Closes the encoder's room at the back of a servo motor that gets hosed down and must survive 1 m of water, which pushes with about 75 N. It comes off whenever the encoder is changed.

The rim it sits on is z = 0, z pointing outward. One quarter of the rim's outline has corners (48.4, 21.9), (38.4, 21.9), (38.4, 30.7), (32.4, 36.7), (32.4, 48.4). The opening inside it has corners (44.7, 16), (34.5, 21), (34.5, 29.5), (27.5, 36.5), (21.5, 36.5), (19.5, 44.7). Both repeat in all quarters. The opening's corners are rounded by 4.

M5 x 16 cap screws, heads 8.5 across, go into threads 13.5 deep at (±28.5, ±44). A soft gasket 1.5 thick lies on the rim inside the screws and wants a squeeze of 20 to 25%. Everything in the room stays below z = -3. Keep the total height under 12. 3000 a year.

Thin and needed in thousands: pressure die casting in A380 gives it to size, and only the four holes are drilled.

A soft gasket must not depend on how hard someone tightens the screws. Solid stops at the four screws land on the rim and hold the rest of the cover 1.15 above it, so the gasket is squeezed by 23% every time. The screws clamp metal on metal.

The cover is 8 high. Pockets 4 deep, open to the corners, take the heads and leave 4 under them, so 12 of the screw enters the thread. The heads stand 1 above the top. Beside each 5.3 hole only 1.2 of metal remains, which I accept because the screw just pulls.

A lip 2 deep and 2 thick drops into the opening with 0.6 play and guides the cover until the screws are in. Inside it the casting is hollowed to a 3 mm top, within a border over 6 wide, or 5 beside the head pockets, and nearly 7 high. That border sets last and can hold pores. The cast skin keeps them from the room, and the four holes that cut it lie outside the gasket.

CAD program (CadQuery, mm):

```python
"""Cover."""

import cadquery as cq
from math import dist, radians, sqrt, tan

CORE_DRAFT = 3
HALF, ARM, DIAGONAL = 49, 33, 70  # half width, half width of an arm, x + y on the floor of a corner channel
EDGE_R, CHANNEL_R = 1.5, 4
SIDE_X, SIDE_Y, SIDE_R = 39, 22.5, 5  # the inner corner at the root of a side arm, and its radius
SCREW_NEAR, SCREW_FAR = 28.5, 44
UPRIGHT = [(i * SCREW_NEAR, j * SCREW_FAR) for i, j in ((1, 1), (-1, 1), (-1, -1), (1, -1))]  # cover screws
M5_CLOSE = 5.3
REAR_L = 71
BODY_DRAFT = 0.5
ROOM = [(44.7, 16, 4), (34.5, 21, 4), (34.5, 29.5, 4), (27.5, 36.5, 4), (21.5, 36.5, 4), (19.5, 44.7, 4)]  # a quarter of the encoder room (x, y, radius)
COVER_T = 8
COVER_DRAFT = 1
COVER_EDGE = 0.5
COVER_INSET = REAR_L * tan(radians(BODY_DRAFT))
HEAD_ROOM_R, HEAD_ROOM_DEPTH = 5.7, 4  # the corner screws only pull, and clamp through the solid stops
COVER_WALL, LIP_T, LIP_H, LIP_PLAY = 3, 2, 2, 0.6
GASKET_GAP = 1.15
STOP_R = 4


def rounded(corners):
    """A polygon of (x, y, radius) corners."""
    face = cq.Face.makeFromWires(cq.Wire.makePolygon([cq.Vector(x, y, 0) for x, y, _ in corners], close=True))
    for radius in sorted({c[2] for c in corners}):
        spots = [c[:2] for c in corners if c[2] == radius]
        face = face.fillet2D(radius, [v for v in face.Vertices() if any(dist(s, (v.X, v.Y)) < 1e-6 for s in spots)])
    return face.outerWire()


def four_quarters(quarter):
    half = quarter + [(-x, y, r) for x, y, r in reversed(quarter)]
    return half + [(-x, -y, r) for x, y, r in half]


def rear_corners(inset=0.0):
    """The housing's outline 71 below the rim; drawn in by the housing's draft, it is the outline at the rim."""
    half, arm, x, y, diagonal = HALF - inset, ARM - inset, SIDE_X - inset, SIDE_Y - inset, DIAGONAL - inset * sqrt(2)
    return four_quarters([(half, y, EDGE_R - inset), (x, y, SIDE_R + inset), (x, diagonal - x, CHANNEL_R / 2 - inset),
                          (arm, diagonal - arm, CHANNEL_R + inset), (arm, half, EDGE_R - inset)])


def screw_corners(radius, z=0):
    """Four rounded squares at the cover screws, running out past the corners; they shape the stops and the head pockets."""
    square = cq.Sketch().rect(20, 20).vertices().fillet(radius)
    centres = [(x + (10 - radius) * (1 if x > 0 else -1), y + (10 - radius) * (1 if y > 0 else -1)) for x, y in UPRIGHT]
    return cq.Workplane("XY", origin=(0, 0, z)).pushPoints(centres).placeSketch(square)


def drafted(wire, start, end, angle):
    """An outline drawn from z = start to z = end, narrowing by the draft angle."""
    return cq.Workplane(obj=wire.moved(cq.Location((0, 0, start)))).toPending().extrude(end - start, taper=angle)


def slope(depth, draft):
    return depth * tan(radians(draft))


outline = rounded(rear_corners(COVER_INSET))
room = rounded(four_quarters(ROOM))  # the encoder room at the rim

plate = drafted(outline, GASKET_GAP, COVER_T, COVER_DRAFT).faces(">Z").edges().fillet(COVER_EDGE)
heads = screw_corners(HEAD_ROOM_R + slope(HEAD_ROOM_DEPTH, 2), COVER_T).extrude(-HEAD_ROOM_DEPTH, taper=2)
landing = drafted(outline, 0, GASKET_GAP, 0).intersect(screw_corners(STOP_R).extrude(GASKET_GAP))
lip = drafted(room.offset2D(-LIP_PLAY)[0], GASKET_GAP, -LIP_H, CORE_DRAFT)
hollow = (
    drafted(room.offset2D(-LIP_PLAY - LIP_T)[0], -LIP_H, COVER_T - COVER_WALL, CORE_DRAFT)
    .faces(">Z").edges().fillet(0.6)
)

cover = plate.cut(heads).union(landing).union(lip).cut(hollow)
cover = cover.faces(">Z").workplane(origin=(0, 0, COVER_T)).pushPoints(UPRIGHT).hole(M5_CLOSE)

result = cover
```
